Behind the body of a quadcopter hangs a satellite receiver in its own holder, about 10 g together, and this bracket carries it. Measure from the floor plate, midway between the two rear standoffs, with y rearward. The standoffs are 5 mm round posts at x ±16 mm, 20 mm tall, and open at the top while the bracket goes on.

The holder is 24.6 mm wide. It turns on two 2.2 mm screws that enter from the sides on one line, at y = 16.2 and z = 3.8, and it is tilted by hand and must then stay put. Battery and receiver leads pass between the posts from 7 mm above the floor. Hard flying adds about 0.4 N, and crashes come from behind. Production is 1,000 a year.

With only 0.4 N to carry, surviving a crash matters more than stiffness, so I mould it in TPU: it folds and springs back where a rigid bracket would snap.

Two sleeves, 8.5 mm outside and 10 mm high, push over the posts. Their bores are 4.75 mm and grip the 5 mm posts, so no extra screws are needed. From each sleeve an ear 3.3 mm thick runs back to the pivot. The ears' inner faces are 24.6 mm apart, and the side screws pull them against the holder, where friction keeps its tilt. The screw holes are 2.4 mm, so the threads bite only in the holder.

A bar 2.4 mm thick joins the sleeves and keeps them from twisting on the posts. It is 5 mm high, which leaves 2 mm under the leads. The ears are tall at the sleeves and fall away to a small lobe at the pivot, where little load remains. The outer faces draw upward with 0.6 to 1 degree of draft; only the screw holes need slides.

The model, in CadQuery:

```python
"""Tail bracket."""

import math
import cadquery as cq

MOTOR_Y = 91.5
END_POST = (16, MOTOR_Y)
TAPPING_FREE = 2.4
DRAFT = 1
FINE_DRAFT = 0.6
SOFT_PRESS = 0.25
STANDOFF_D = 5
SLEEVE_D, SLEEVE_H, EAR_T, TIE_Y = 8.5, 10, 3.3, 2
TAIL_PIVOT = (16.2, 3.8)
TAIL_LOBE_R = 3.8
HOLDER_W = 24.6


def belt(plane, nodes):
    """The outline of a belt that runs anticlockwise round circles (x, y, r). r < 0 is a hollow and r = 0 a sharp corner.
    The first node is a sharp corner."""
    ways = [
        math.atan2(by - ay, bx - ax) - math.asin((br - ar) / math.hypot(bx - ax, by - ay))
        for (ax, ay, ar), (bx, by, br) in zip(nodes, nodes[1:] + nodes[:1])
    ]

    def on(x, y, r, way):
        return (x + r * math.sin(way), y - r * math.cos(way))

    outline = cq.Workplane(plane).moveTo(*nodes[0][:2])
    for (x, y, r), before, after in zip(nodes[1:], ways, ways[1:]):
        outline = outline.lineTo(*on(x, y, r, before))
        if r:
            sweep = math.copysign((math.copysign(1, r) * (after - before)) % math.tau, r)
            outline = outline.threePointArc(on(x, y, r, before + sweep / 2), on(x, y, r, after))
    return outline.close()


def two(x, y):
    return [(x, y), (-x, y)]


(y, z), inner = TAIL_PIVOT, HOLDER_W / 2
side = belt("YZ", [
    (0, 0, 0),
    (y + TAIL_LOBE_R - 0.1, 0, 0),
    (y, z, TAIL_LOBE_R - 0.2),
    (y - 4, 2 * z + 2.8, -3),
    (5.5, SLEEVE_H - 2.2, 2),
    (0, SLEEVE_H - 0.2, 0),
]).extrude(20, both=True)
ears = (
    cq.Workplane("XY")
    .pushPoints(two(inner + EAR_T / 2, (y + TAIL_LOBE_R) / 2))
    .rect(EAR_T, y + TAIL_LOBE_R)
    .extrude(SLEEVE_H, taper=FINE_DRAFT)
    .intersect(side)
)
tie = (
    cq.Workplane("XY")
    .center(0, TIE_Y)
    .rect(2 * END_POST[0], 2.4)
    .extrude(SLEEVE_H / 2, taper=DRAFT)
)
posts = (
    cq.Workplane("XY")
    .pushPoints(two(END_POST[0], 0))
    .circle((STANDOFF_D - SOFT_PRESS) / 2)
    .extrude(2 * SLEEVE_H, both=True)
)
pivot = (
    cq.Workplane("YZ")
    .center(*TAIL_PIVOT)
    .circle(TAPPING_FREE / 2)
    .extrude(20, both=True)
)
bracket = (
    cq.Workplane("XY")
    .pushPoints(two(END_POST[0], 0))
    .circle(SLEEVE_D / 2)
    .extrude(SLEEVE_H, taper=DRAFT)
    .union(ears)
    .union(tie)
    .cut(posts)
    .cut(pivot)
)

result = bracket
```
